Up the outer side of a robot's lower arm runs an open channel, 78 mm wide between two flat lands that are about 101 mm across overall, and the 34 mm cable hose in it needs a guard against spatter and knocks. Heights count from the shoulder axis: the channel is open from 155 to 457 mm, the hose's upper clamp ends at 344 mm, and above that the hose must be free to bow outward as the elbow moves; the hose's crown lies 6 mm below the lands. The lands have M5 threads 45 mm each side of the middle at 171 and 348 mm, and a further pair at 285 mm for a plastic holder, 104 mm wide, that sits on top of the guard and carries a heavy welding hose; 1,000 a year.

The hose stays 6 mm below the lands, so the guard can be flat. It is laser cut from mild steel, which stands up to spatter, then tumbled and painted; there is nothing to bend.

It measures 102 x 207 mm and runs from 156 to 363 mm. The lower end lies where the lands begin, and the hose enters under it. The upper end stops 19 mm past the hose's last clamp, so the hose is covered where it is held and free where it has to swing.

Four 5.5 mm holes take the cover's own screws. Two more at 285 mm let the hose holder's screws pass through into the arm, so the arm carries the heavy hose and the 2.28 mm sheet only gives the holder a flat seat.

CAD program (CadQuery, mm):

```python
"""Arm cover."""

import cadquery as cq

CLEARANCE = {3: 3.4, 4: 4.5, 5: 5.5, 6: 6.6, 8: 9, 16: 18}

ARM_HALF = 52
ARM_OUT = 193
CHANNEL_Z = (155, 457)
RIB_Z = 150
RIB_PITCH = 46
SADDLE_Z = (RIB_Z + RIB_PITCH, RIB_Z + 4 * RIB_PITCH)
ARM_COVER_T = 2.28
CLAMP_Z = 285
ARM_COVER_Z = (CHANNEL_Z[0], SADDLE_Z[1] + 30)  # above the cover's end the hose bows out of the channel and swings with the elbow
ARM_COVER_INSET = 1
ARM_COVER_R = 5 - ARM_COVER_INSET
ARM_COVER_SCREWS = [(u, v) for u in (-45, 45) for v in (ARM_COVER_Z[0] + 16, ARM_COVER_Z[1] - 16)]
CLAMP_SCREWS = [(-45, CLAMP_Z), (45, CLAMP_Z)]

side = cq.Workplane("XZ", origin=(0, -ARM_OUT, 0))

cover = (
    side.center(0, sum(ARM_COVER_Z) / 2)
    .rect(2 * (ARM_HALF - ARM_COVER_INSET), ARM_COVER_Z[1] - ARM_COVER_Z[0] - 2 * ARM_COVER_INSET)
    .extrude(ARM_COVER_T)
    .edges("|Y")
    .fillet(ARM_COVER_R)
)

# Clearance holes
holes = (
    cq.Workplane("XZ", origin=(0, -ARM_OUT, 0))
    .pushPoints(ARM_COVER_SCREWS + CLAMP_SCREWS)
    .circle(CLEARANCE[5] / 2)
    .extrude(ARM_COVER_T)
)

result = cover.cut(holes)
```
